- Two of these, one turned half round, hang under a stapler's platform and carry the parts that cut and fold the staple's legs.
- Datum: the platform's top at the clincher's centre; x along the wings' pin, y across, z up. The platform is 1.5 mm thick, with a window that ends at x = 6.9 and y = ±20.
- The wings and cutter fill the space up to x = 4.7. Their 4 mm pin is at z -20, and the cutter's M3 screw at z -11.5, both at y 0.
- A wing's return spring, 3.5 mm inside, pushes up at y 25; its lower end is at z -21, and it should be 16.5 mm long.
- Lock: two toes, 1.5 mm wide, at y 12.3 to 13.8 and -9.7 to -11.2, with their tops at z -27.4. Each carries up to 525 N and slides out under load.
- End stop: a fixed fork at y -18.2 to -20.2, top at z -26.8, must stop the platform after a 7.5 mm drop, with 525 N.
- 80,000 a year.

One flat plate can do all five jobs if its outline is right, so I blank it from 2 mm S355.

Its top edge comes up flush through the window and supports the paper beside the staple. In the middle of that edge a tab 8.8 mm wide is bent out under the platform, where it is spot-welded. The tab can't hold the plate alone: the end stop's 525 N acts 19.2 mm to one side, which makes 10,080 Nmm, and the tab's neck has 2 x 8.8² / 6 = 25.8 mm³, so it would see 390 MPa, over the 355 MPa at which S355 yields. So the plate is also TIG-welded to the platform from below, at both ends of the window.

The foot is flat at z -27 and reaches to y ±14.5, so both toes stand under it with 0.4 mm to spare. A toe bears on 1.5 x 2 mm: 525 / 3 = 175 MPa, sliding, so the foot is case-hardened. On the -y side a shoulder at z -19.25 lands on the fork after 7.6 mm. On the +y side an arm reaches out to the spring, with a 2.6 mm peg to centre it.

The pin's hole is 4.2 mm and the screw's 3.2 mm. The same plate serves on both sides, so one die makes all 80,000.

The model, in FreeCAD:

```python
"""Holding plate."""

import math
import FreeCAD as App
import Part
from FreeCAD import Vector

DROP = 7.5
MEDIUM = 1.5
HEAVY = 2
PLAY = 0.2
WING_PIN = -20
CUTTER_PIN = -11.5
SHOULDER = -27
WING_SPRING = (25, -4.5)
TAIL_R = 21.4
TAIL_D = 6
WING_SWING = 20.5
HOLDER_W = 4.7
TAIL = (TAIL_R * math.cos(math.radians(WING_SWING / 2)), TAIL_R * math.sin(math.radians(WING_SWING / 2)))
FORK_TOP = WING_PIN - TAIL[1] - TAIL_D / 2 - 0.02  # under the deck, where the wings' tails stand on the frame


def at(*spots):
    """A test for edges along X that pass through one of the (y, z) spots."""
    return lambda e: any(math.hypot(e.CenterOfMass.y - s[0], e.CenterOfMass.z - s[1]) < 0.01 for s in spots)


y, z = WING_SPRING
landing = FORK_TOP + DROP + 0.08
top, foot = [(6.5, -6), (6.5, 0), (19.4, 0)], [(14.5, SHOULDER)]
seat = [(19.4, -MEDIUM), (y + 3.5, -MEDIUM), (y + 3.5, z), (y + 1.3, z), (y + 1.3, z - 2.5), (y - 1.3, z - 2.5), (y - 1.3, z), (21, z), (16.5, -12)]  # of the wing's spring
stop = [(19.4, -5), (22.5, -12), (22.5, landing), (16.5, landing)]  # lands on a fork
corner, mouth = seat[0], (seat[3], seat[6])
others = [c for c in [*top, *seat, *foot] if c != corner and c not in mouth]
left = [(-c[0], c[1]) for c in [*top, *stop, *foot][::-1]]

outline = [Vector(HOLDER_W, *c) for c in [*top, *seat, *foot, *left]]
plate = Part.Face(Part.makePolygon(outline + outline[:1])).extrude(Vector(HEAVY, 0, 0))
plate = plate.makeFillet(0.9, list(filter(at(*others, *left), plate.Edges)))
plate = plate.makeFillet(0.3, list(filter(at(corner), plate.Edges)))
plate = plate.makeFillet(0.2, list(filter(at(*mouth), plate.Edges)))

pins = [
    Part.makeCylinder((4 + PLAY) / 2, HEAVY, Vector(HOLDER_W, 0, WING_PIN), Vector(1, 0, 0)),
    Part.makeCylinder(3.2 / 2, HEAVY, Vector(HOLDER_W, 0, CUTTER_PIN), Vector(1, 0, 0)),
]

# bent sheet, with inside radius r
r = 1.6
bend = Vector(HOLDER_W + HEAVY + r, -4.4, -MEDIUM - HEAVY - r)
diagonal = Vector(-math.sqrt(0.5), 0, math.sqrt(0.5))
outer = Part.Arc(
    bend + Vector(0, 0, r + HEAVY),
    bend + diagonal * (r + HEAVY),
    bend + Vector(-r - HEAVY, 0, 0),
).toShape()
inner = Part.Arc(
    bend + Vector(-r, 0, 0),
    bend + diagonal * r,
    bend + Vector(0, 0, r),
).toShape()
end = Part.makePolygon([
    bend + Vector(-r - HEAVY, 0, 0),
    Vector(HOLDER_W, -4.4, -7),
    Vector(HOLDER_W + HEAVY, -4.4, -7),
    bend + Vector(-r, 0, 0),
])
shelf = Part.makePolygon([
    bend + Vector(0, 0, r),
    Vector(17, -4.4, -MEDIUM - HEAVY),
    Vector(17, -4.4, -MEDIUM),
    bend + Vector(0, 0, r + HEAVY),
])
profile = Part.Wire([outer, *end.Edges, inner, *shelf.Edges])
tab = Part.Face(profile).extrude(Vector(0, 2 * 4.4, 0))

result = plate.cut(pins).fuse(tab).removeSplitter()
Part.show(result)
```
